The beam of a two-station positioner swings half a turn and back on a slewing ring. This gear drives the ring from a gearbox.

1. The ring has 92 outer teeth of module 6, 20° pressure angle, 60 mm wide.
2. The drive can put up to 5,600 N m on the ring in a sudden stop. It turns at up to 45°/s.
3. The gearbox shaft is 50 mm in diameter and ground 0.02 mm oversize, with a 14 × 9 mm key and 60 mm of length for the gear.
4. The gearbox gives 800 N m continuously; the drive is rated at 2,800 on the ring.
5. The gearbox may stand 320 to 350 mm from the ring's axis, as suits the gear.
6. The gear runs in open grease under a guard, and should last as long as the ring.

The ratio must be at least 2,800 / 800 = 3.5, and a small gear keeps the gearbox close. With 18 teeth the ratio is 5.1 and the centres are 330 mm apart. At a 20° pressure angle 17 teeth is about the limit for uncorrected teeth without undercut, so 18 is safe.

The tooth force is 5,600 N m / 0.276 m = 20.3 kN. Over the full 60 mm width the teeth bend at 20,300 / (60 × 6 × 0.31) = 182 MPa. The few teeth also meet far more often than the ring's, so the gear is hobbed from 16MnCr5 and case-hardened against wear.

Between the keyway's corners and the tooth roots 17 mm of steel remain, nearly three modules. The bore is ground to 50 mm after hardening. It is therefore tight on the shaft, and the gear goes on warm. Small chamfers at both ends of the bore help it start.

CAD program (build123d, mm):

```python
"""Slew pinion."""

import math
from functools import cache
from typing import NamedTuple
from build123d import *

def upright(x=0, y=0):
    return Plane((x, y, 0), x_dir=(1, 0, 0), z_dir=(0, 0, 1))


def radial(at, angle, station):
    """A plane on the axis of another, at a station; its own stations are radii, in the direction of angle."""
    return Plane(at.offset(station).origin, x_dir=at.z_dir, z_dir=at.from_local_coords(polar(1, angle)) - at.origin)


def polar(radius, angle, x=0, y=0):
    return x + radius * math.cos(math.radians(angle)), y + radius * math.sin(math.radians(angle))


def ring(d, count, first=None):
    first = 180 / count if first is None else first
    return tuple(polar(d / 2, first + 360 * k / count) for k in range(count))


def both(size):
    return -size, size


def oblong(u0, u1, v0, v1, radius=0):
    return (u0, v0, radius), (u1, v0, radius), (u1, v1, radius), (u0, v1, radius)


PLAN = upright()
PITCH = {3: 0.5, 4: 0.7, 5: 0.8, 6: 1, 8: 1.25, 10: 1.5, 12: 1.75, 14: 2, 16: 2, 20: 2.5}  # ISO 261


class Holes(NamedTuple):
    """Equal holes from station mouth to floor. kind: through, blind, flat, ream, blind ream or tap (thread: its length, if blind)."""
    at: Plane
    points: tuple
    d: float
    mouth: float
    floor: float
    kind: str = "through"
    thread: float = 0
    countersink: float = 0


class Seat(NamedTuple):
    """A round machined room, open inside core. kind: bore (fits, with a lead-in), face, slit, groove, spigot (core stays and fits), or back (behind a flange; core stays)."""
    at: Plane
    d: float
    mouth: float
    floor: float
    core: float = 0
    kind: str = "bore"


class Pad(NamedTuple):
    """A milled flat of any outline."""
    at: Plane
    points: tuple
    mouth: float
    floor: float


class Gear(NamedTuple):
    """puller: the thread and the spacing of two holes by which the gear is drawn off. hub: the diameter of a motor pinion's hub."""
    module: float
    teeth: int
    width: float
    bore: float
    puller: tuple = ()
    hub: float = 0

    @property
    def start(self):
        return -PINION_HUB_L if self.hub else 0

    @property
    def play(self):
        return PINION_PLAY if self.hub else 0


LEAD = 0.8
BACKLASH = 0.1
PINION_PLAY, PINION_HUB_L, SET_SCREW = 0.04, 12, (5, 5)  # an F7 bore on the motor's k6 shaft end (IEC 60072-1); an ISO 4026 screw bears on the key
KEYS = {18: (6, 4, 2.5), 20: (6, 4, 2.5), 22: (6, 6, 3.5), 35: (10, 8, 5), 38: (8, 5, 2), 40: (8, 5, 3), 50: (14, 9, 5.5), 58: (8, 5, 2), 60: (8, 5, 3)}  # DIN 6885: width, height, depth in the shaft
SLEW_PINION = Gear(6, 18, 60, 50)


def outline(points, at=PLAN):
    """A sketch through (u, v) points; a third number rounds that corner."""
    if sum(a[0] * b[1] - a[1] * b[0] for a, b in zip(points, (*points[1:], points[0]))) < 0:
        points = points[::-1]
    with BuildSketch(at, mode=Mode.PRIVATE) as sketch:
        Polygon(*(p[:2] for p in points), align=None)
        for u, v, radius in (p for p in points if len(p) > 2 and p[2]):
            fillet(sketch.vertices().sort_by_distance((u, v, 0))[0], radius)
    return sketch.sketch


def slab(points, start, end, at=PLAN, mode=Mode.ADD, taper=0, edge=0):
    """Extrudes an outline between two stations; edge rounds the rim at the end."""
    solid = extrude(outline(points, at.offset(start)), end - start, taper=taper, mode=Mode.PRIVATE).solid()
    if edge:
        rim = solid.faces().sort_by(Axis(at.origin, at.z_dir))[-1 if end > start else 0]
        solid = solid.fillet(edge, rim.edges())
    add(solid, mode=mode)


def turned(profile, at=PLAN, mode=Mode.ADD):
    """Revolves (radius, station) points."""
    revolve(outline(profile, Plane(at.origin, x_dir=at.x_dir, z_dir=-at.y_dir)), Axis(at.origin, at.z_dir), mode=mode)


def barrel(d, start, end, at=PLAN, mode=Mode.ADD, points=((0, 0),)):
    with Locations(at.offset((start + end) / 2)), Locations(*points):
        Cylinder(d / 2, abs(end - start), mode=mode)


def machine(cuts):
    """Subtracts holes, seats and pads."""
    for cut in cuts:
        way = 1 if cut.floor > cut.mouth else -1
        if isinstance(cut, Pad):
            slab(cut.points, cut.mouth, cut.floor, cut.at, Mode.SUBTRACT)
        elif isinstance(cut, Seat):
            r, inner = cut.d / 2, cut.core / 2 * (cut.kind in ("spigot", "back"))
            wall = [(r, cut.mouth + way * LEAD), (r + LEAD, cut.mouth)] if cut.kind == "bore" else [(r, cut.mouth)]
            turned([(inner, cut.mouth), (inner, cut.floor), (r, cut.floor), *wall], cut.at, Mode.SUBTRACT)
        else:
            r = cut.d / 2
            profile = [(0, cut.mouth), (r, cut.mouth)]
            if cut.countersink:
                profile[1:] = (cut.countersink / 2, cut.mouth), (r, cut.mouth + way * (cut.countersink / 2 - r))
            if cut.thread:
                profile += [(r, cut.mouth + way * cut.thread), (r := r - PITCH[cut.d] / 2, cut.mouth + way * cut.thread)]
            point = 0.6 * r * (bool(cut.thread) or "blind" in cut.kind)
            hole = revolve(outline([*profile, (r, cut.floor), (0, cut.floor + way * point)], Plane.XZ), Axis.Z, mode=Mode.PRIVATE)
            with Locations(cut.at), Locations(*cut.points):
                add(hole, mode=Mode.SUBTRACT)


def key_top(d):
    _, height, depth = KEYS[d]
    return d / 2 + height - depth


def keyway_reach(d):
    return key_top(d) + 0.2


def keyed_bore(d, start, end, play=0):
    barrel(d + play, start, end, mode=Mode.SUBTRACT)
    slab(oblong(0, keyway_reach(d), *both(KEYS[d][0] / 2)), start, end, mode=Mode.SUBTRACT)


def flank(gear, teeth):
    """(radius, half angle) up an involute flank of 20 degrees."""
    pitch_r = gear.module * teeth / 2
    base_r = pitch_r * math.cos(math.radians(20))
    involute = lambda r: math.tan(a := math.acos(min(base_r / r, 1))) - a
    half = (math.pi / 2 - BACKLASH / 2) * gear.module / (2 * pitch_r) + involute(pitch_r)
    return [(r, math.degrees(half - involute(r))) for r in (pitch_r - 1.25 * gear.module, max(base_r, pitch_r - 0.9 * gear.module), pitch_r + 0.1 * gear.module, pitch_r + gear.module)]


def toothed(gear, start=0):
    (root, a0), (low, a1), (mid, a2), (tip, a3) = flank(gear, gear.teeth)
    step, foot = 360 / gear.teeth, min(root + 0.45 * gear.module, low - 0.02 * gear.module)
    a0 = a1 + (a0 - a1) * (low - foot) / (low - root)
    with BuildLine(mode=Mode.PRIVATE) as tooth:
        for side in both(1):
            ThreePointArc(polar(root, side * step / 2), polar(0.78 * root + 0.22 * foot, side * (0.68 * a0 + 0.16 * step)), polar(foot, side * a0))
            Line(polar(foot, side * a0), polar(low, side * a1))
            ThreePointArc(polar(low, side * a1), polar(mid, side * a2), polar(tip, side * a3))
        Line(polar(tip, -a3), polar(tip, a3))
    rim = Wire([edge.rotate(Axis.Z, k * step) for k in range(gear.teeth) for edge in tooth.edges()])
    extrude(Pos(0, 0, start) * Face(rim), gear.width, dir=(0, 0, 1))


SET_SCREW_AXIS = radial(PLAN, 0, -PINION_HUB_L / 2)


def hub_skin(gear):
    return ((gear.hub / 2, gear.start), (gear.hub / 2, 0, 0.5)) if gear.hub else ()


def gear_holes(gear):
    """A motor pinion's thread over its keyway, or a wheel's puller threads."""
    if gear.hub:
        return [Holes(SET_SCREW_AXIS, ((0, 0),), SET_SCREW[0], gear.hub / 2, keyway_reach(gear.bore), "tap")]
    return [Holes(PLAN, ring(gear.puller[1], 2), gear.puller[0], gear.width, 0, "tap")] if gear.puller else []


def spur_gear(gear):  # a gear shop hones the flanks to ISO 1328 grade 6 after hardening; this shop grinds only the bore
    with BuildPart() as piece:
        toothed(gear)
        if gear.hub:
            turned(((0, gear.start), *hub_skin(gear), (gear.hub / 2 + 0.6, 0), (0, 1)))
        keyed_bore(gear.bore, gear.start, gear.width, gear.play)
        machine(gear_holes(gear))
        for end, way in ((gear.start, 1), (gear.width, -1)):
            turned(((0, end), (gear.bore / 2 + 0.5, end), (gear.bore / 2 - 0.5, end + way), (0, end + way)), mode=Mode.SUBTRACT)
    return piece.part


@cache
def make_slew_pinion():
    return spur_gear(SLEW_PINION)


result = make_slew_pinion()
```
